- Joins a strain-wave reducer's output to a robot's forearm and carries the bearing on which the forearm hangs.
- Datum: the reducer's output face, 76 diameter, with twelve M4 threads 6 deep on a 57 circle. Its input shaft, 35 across, turns faster and stands 1 proud.
- Crossed roller bearing, bore 80, from 6 to 22 ahead. It sets the centre; the reducer must not. The inner ring ends at 98.5 diameter.
- A seal sleeve, bore 80, from 22 to 33.
- The forearm's root fits over the hub's front end from 33 to its own floor at 36.2, which the hub must not touch. It must be pulled back hard, to clamp sleeve and ring.
- A shaft runs through: 20 diameter, then 25 from 15 on. Its bearing, 20 × 32 × 7, sits from 8 to 15 and slides, with a 2 mm wave spring behind it.
- Loads: 137 N m of torque and 750 N m of tilt at peak.
- Greased, sealed space. 300 a year.

Two rings of screws, a bearing journal and a bearing seat must share 80 mm of diameter. The walls get thin and the threads work hard, so the hub is C45. It is turned from bar with journal and inner seat in one chucking, which keeps them concentric.

A 91 mm shoulder, 6 thick, stops the roller bearing's inner ring. The journal of 79.99 runs on to 36 and also guides sleeve and root. Twelve M4 screws reach the reducer through deep counterbores; at 137 N m each carries 400 N sideways. Twelve M5 threads, 15 deep on a 70 circle, pull the root back. They stand half a pitch from the M4 holes, which leaves metal between them.

At the rear a recess of 40 × 2 clears the fast input shaft and avoids centring on the reducer. The inner seat is 32.02, so the shaft's bearing can slide against its spring.

The model, in build123d:

```python
"""Output hub. z runs forward along the forearm from the elbow's axis; the reducer's output face lies at z = 203."""

from math import cos, radians, sin, tan
from typing import NamedTuple
from build123d import *

EASE = 0.02
LEAD = 0.5  # lead-in chamfer
POINT = 140  # drill point
PITCH = {3: 0.5, 4: 0.7, 5: 0.8, 6: 1, 8: 1.25, 10: 1.5, 12: 1.75, 16: 2}
CLEARANCE = {3: 3.4, 4: 4.5, 5: 5.5, 6: 6.6, 8: 9, 10: 11, 12: 13.5, 16: 18}
COUNTERBORE = {3: 6.5, 4: 7.8, 5: 10, 6: 11, 8: 14, 10: 17.5, 12: 20, 16: 26}


def polar(radius, angle):
    return radius * cos(radians(angle)), radius * sin(radians(angle))


def ring(circle, count, start=0, centre=(0, 0)):
    """Even spots on a bolt circle."""
    return tuple((centre[0] + x, centre[1] + y) for x, y in (polar(circle / 2, start + 360 * k / count) for k in range(count)))


def facing(way, at):
    """The plane whose normal is that axis, at that coordinate. Its x and y are the other two axes, in order; y runs backwards for +Y, -Z and -X."""
    normal = {"X": Vector(1, 0, 0), "Y": Vector(0, 1, 0), "Z": Vector(0, 0, 1)}[way[1]]
    return Plane(normal * at, (0, 1, 0) if way[1] == "X" else (1, 0, 0), normal if way[0] == "+" else -normal)


class Holes(NamedTuple):
    """A set of like holes that enter a face: plain, reamed or tapped, with or without a counterbore."""

    face: Plane
    spots: tuple
    d: float
    depth: float
    pitch: float = 0
    through: bool = False
    sunk: tuple = (0, 0)  # counterbore, across and deep
    reamed: bool = False
    tip: int = POINT
    edge: float = 0  # chamfer at its mouth

    @property
    def mouths(self):
        return [self.face.location * Pos(x, y) for x, y in self.spots]

    @property
    def seats(self):
        return [mouth * Pos(0, 0, -self.sunk[1]) for mouth in self.mouths]

    @property
    def drill_d(self):
        return round(self.d - self.pitch + 0.01, 1) if self.pitch else round(self.d - 0.2, 1) if self.reamed else self.d

    @property
    def drill_depth(self):
        return self.depth if self.through else self.depth + (2 * self.pitch if self.pitch else 1.5 if self.reamed else 0)

    @property
    def point(self):
        return self.drill_d / 2 / tan(radians(self.tip / 2))

    @property
    def threads(self):
        ends = [(m.position, (m * Pos(0, 0, -self.depth)).position) for m in self.mouths]
        return [{"male": False, "d": self.d, "pitch": self.pitch, "from": list(a), "to": list(b)} for a, b in ends]


def tapped(face, spots, d, depth, pitch=0, **more):
    return Holes(face, spots, d, depth, pitch or PITCH[d], **more)


def clear(face, spots, screw, depth, sunk=0):
    return Holes(face, spots, CLEARANCE[screw], depth, through=True, sunk=(COUNTERBORE[screw], sunk) if sunk else (0, 0))


def drill(*sets, above=0):
    """Cuts sets of holes in the part that is being built; above: how far metal may stand over their face."""
    for holes in sets:
        across, deep = holes.sunk
        wide = across or holes.d
        steps = [(0, above), (wide + 2 * holes.edge, above), (wide, -holes.edge)] if holes.edge else [(0, above), (wide, above)]
        steps += [(across, -deep), (holes.d, -deep)] if across else []
        steps += [(holes.d, -holes.depth)]
        if holes.drill_depth > holes.depth:
            steps += [(holes.drill_d, -holes.depth), (holes.drill_d, -holes.drill_depth)]
        tool = turned(steps + [(0, -holes.drill_depth - (0 if holes.through else holes.point))])
        with Locations(*holes.mouths):
            add(tool, mode=Mode.SUBTRACT)


def corners(profile):
    """A half section (diameter, z, edge) as (radius, z, arc): an edge over 0 is a chamfer, under 0 a radius; arc is signed, for the side that ends there."""
    points, out = [Vector(p[0] / 2, p[1]) for p in profile], []
    for k, (here, given) in enumerate(zip(points, profile)):
        edge = given[2] if len(given) > 2 else 0
        back, on = (points[k - 1] - here).normalized(), (points[(k + 1) % len(points)] - here).normalized()
        cut = edge if edge >= 0 else -edge / tan(radians(back.get_angle(on) / 2))
        a, b = here + back * cut, here + on * cut
        out += [(a.X, a.Y, 0), (b.X, b.Y, 0 if edge > 0 else edge * (1 if back.cross(on).Z < 0 else -1))] if edge else [(a.X, a.Y, 0)]
    return out


def section(profile):
    nodes = corners(profile)
    with BuildSketch(Plane.XZ) as half:
        with BuildLine():
            for a, b in zip([nodes[-1], *nodes], nodes):
                RadiusArc(a[:2], b[:2], b[2]) if b[2] else Line(a[:2], b[:2])
        make_face()
    return half.sketch


def turned(profile, plane=Plane.XY):
    """A half section revolved about the plane's normal."""
    with BuildPart() as solid:
        revolve(section(profile), Axis.Z)
    return plane.location * solid.part


class Wave(NamedTuple):
    """A hollow strain wave unit: its flange seats on z = 0, the output looks up, the input end down."""

    name: str
    ratio: int
    flange: int
    flange_thick: int
    circle: int
    screw: int
    body: int
    depth: float
    output_z: int
    input_z: float
    bore: int
    shaft: int
    output: int
    output_circle: int
    output_count: int
    input: int
    input_circle: float
    grams: tuple

    @property
    def bolts(self):
        return Holes(facing("+Z", self.flange_thick), ring(self.circle, 12), self.screw + 0.5, self.flange_thick, through=True)

    @property
    def output_taps(self):
        return Holes(facing("+Z", self.output_z), ring(self.output_circle, self.output_count), 4, 6, PITCH[4], through=True)

    @property
    def input_taps(self):
        return Holes(facing("-Z", self.input_z), ring(self.input_circle, 6), 3, 4.5, PITCH[3], through=True)


WAVE_25 = Wave("strain wave reducer, hollow unit 25, 80 to 1, 63 N m, bore 29", 80, 115, 9, 102, 4, 90, 27.5, 21, -33.5, 29, 35, 76, 57, 12, 42, 35.5, (1428, 420, 200))
COLLAR_BEARING = (80, 120, 16)
REAR_BEARING = (20, 32, 7)
WAVE_SPRING = (25, 31.8, 2)
J4_SEAT = 182
J4_OUTPUT = J4_SEAT + WAVE_25.output_z
COLLAR_BEARING_Z = 209
REAR_BEARING_END = 218
HUB_END = 239
RING_SHOULDERS = (91, 111)
HUB_JOURNAL = COLLAR_BEARING[0] - EASE / 2
SPRING_Z = REAR_BEARING_END - REAR_BEARING[2] - WAVE_SPRING[2]  # the spring presses the shaft's bearing forward, and the shaft with it
OUTPUT_HUB_PROFILE = [(40, J4_OUTPUT, LEAD), (RING_SHOULDERS[0], J4_OUTPUT, LEAD), (RING_SHOULDERS[0], COLLAR_BEARING_Z), (HUB_JOURNAL, COLLAR_BEARING_Z),
                      (HUB_JOURNAL, HUB_END, LEAD), (44, HUB_END, LEAD), (44, REAR_BEARING_END), (REAR_BEARING[1] + EASE, REAR_BEARING_END, LEAD), (REAR_BEARING[1] + EASE, SPRING_Z),
                      (26, SPRING_Z), (26, J4_OUTPUT + 2), (40, J4_OUTPUT + 2)]  # the bearing centres it, and not the unit
OUTPUT_HUB_BOLTS, ROOT_SPOTS = clear(facing("+Z", HUB_END), WAVE_25.output_taps.spots, 4, HUB_END - J4_OUTPUT, 29), ring(70, 12, 15)
OUTPUT_HUB_TAPS = tapped(facing("+Z", HUB_END), ROOT_SPOTS, 5, 15)

with BuildPart() as hub:
    revolve(section(OUTPUT_HUB_PROFILE), Axis.Z)
    drill(OUTPUT_HUB_BOLTS, OUTPUT_HUB_TAPS)

result = hub.part
```
